A hospital delivery robot needs a depth camera low in its nose, looking forward and 20° upward. This part hangs the camera under a deck.

Datum: midway between two M3 threads in the deck's underside, 44 mm apart across the robot; x forward, z up.
- Camera: 58 wide, 12 high, 14 deep, 30 g. The centre of its back is at x 22.9, z −20.2.
- Its back has two M3 threads 44 mm apart, and a 10 × 6 mm plug socket between them that stands out 3 mm.
- A window's inner face lies at x 40.
- A scanner's flange ends at x −13.
- The camera's aim must survive driving over 20 mm sills.
- Indoor air, some damp from below.
- 400 a year.

The camera weighs only 30 g, so the part has to hold an angle rather than carry a load. One strip of 1.5 mm steel, laser cut and folded once, does this with no tooling. Powder coating keeps off the damp.

The foot lies flat under the deck and starts 8 mm behind the screws, which leaves 5 mm to the scanner's flange. A single 70° bend turns the leg down and forward, so its face looks 20° up. The inside radius equals the sheet's thickness.

The strip is 64 mm wide, 3 mm more than the camera on each side, and the leg runs 1 mm past the camera's lower edge. The camera's back therefore rests on it right out to the edges. A 16 × 8 mm slot between the two 3.4 mm screw holes lets the socket and its plug through.

The part in CadQuery (millimetres):

```python
"""Camera bracket, drawn where it sits in the robot: the origin is on the floor between the drive wheels, and the brief's datum is at x 212, y 0, z 212."""

import math
import cadquery as cq

DECK_Z = 216
DECK_T = 4
BRACKET_T, BRACKET_X, BRACKET_TILT, BRACKET_WIDTH, BRACKET_SCREW = 1.5, (204, 227), 20, 64, (212, 22)
CAMERA_DROP = 21
CAMERA_SCREW_Y = 22
CLEAR = {3: 3.4, 4: 4.5, 5: 5.5, 6: 6.6, 8: 9, 10: 11}


def pair(x, y):
    return [(x, y), (x, -y)]


def polar(radius, degrees):
    return radius * math.cos(math.radians(degrees)), radius * math.sin(math.radians(degrees))


z = DECK_Z - DECK_T - BRACKET_T / 2
camera_drop, camera_lean = polar(CAMERA_DROP, BRACKET_TILT)
down, out = polar(1, BRACKET_TILT)
BRACKET_FACE = cq.Plane(
    origin=(BRACKET_X[1] + camera_lean, 0, z - camera_drop),
    xDir=(out, 0, -down),
    normal=(down, 0, out),
)

drop, lean = polar(CAMERA_DROP + 7, BRACKET_TILT)
half = BRACKET_T / 2
mitre = half * math.tan(math.radians((90 - BRACKET_TILT) / 2))
end_x, end_z = polar(half, BRACKET_TILT)

bracket = (
    cq.Workplane("XZ")
    .polyline([
        (BRACKET_X[0], z - half),
        (BRACKET_X[1] - mitre, z - half),
        (BRACKET_X[1] + lean - end_x, z - drop - end_z),
        (BRACKET_X[1] + lean + end_x, z - drop + end_z),
        (BRACKET_X[1] + mitre, z + half),
        (BRACKET_X[0], z + half),
    ])
    .close()
    .extrude(BRACKET_WIDTH / 2, both=True)
)
bracket = bracket.faces(">Z").edges(">X").fillet(2 * BRACKET_T)
bracket = bracket.faces("-Z").edges(">X").fillet(BRACKET_T)

deck_holes = (
    cq.Workplane("XY", origin=(0, 0, z))
    .pushPoints(pair(*BRACKET_SCREW))
    .circle(CLEAR[3] / 2)
    .extrude(2 * BRACKET_T, both=True)
)
camera_holes = (
    cq.Workplane(BRACKET_FACE)
    .pushPoints(pair(0, CAMERA_SCREW_Y))
    .circle(CLEAR[3] / 2)
    .extrude(2 * BRACKET_T, both=True)
)
camera_slot = cq.Workplane(BRACKET_FACE).slot2D(16, 8, 90).extrude(2 * BRACKET_T, both=True)

result = bracket.cut(deck_holes).cut(camera_holes).cut(camera_slot)
```
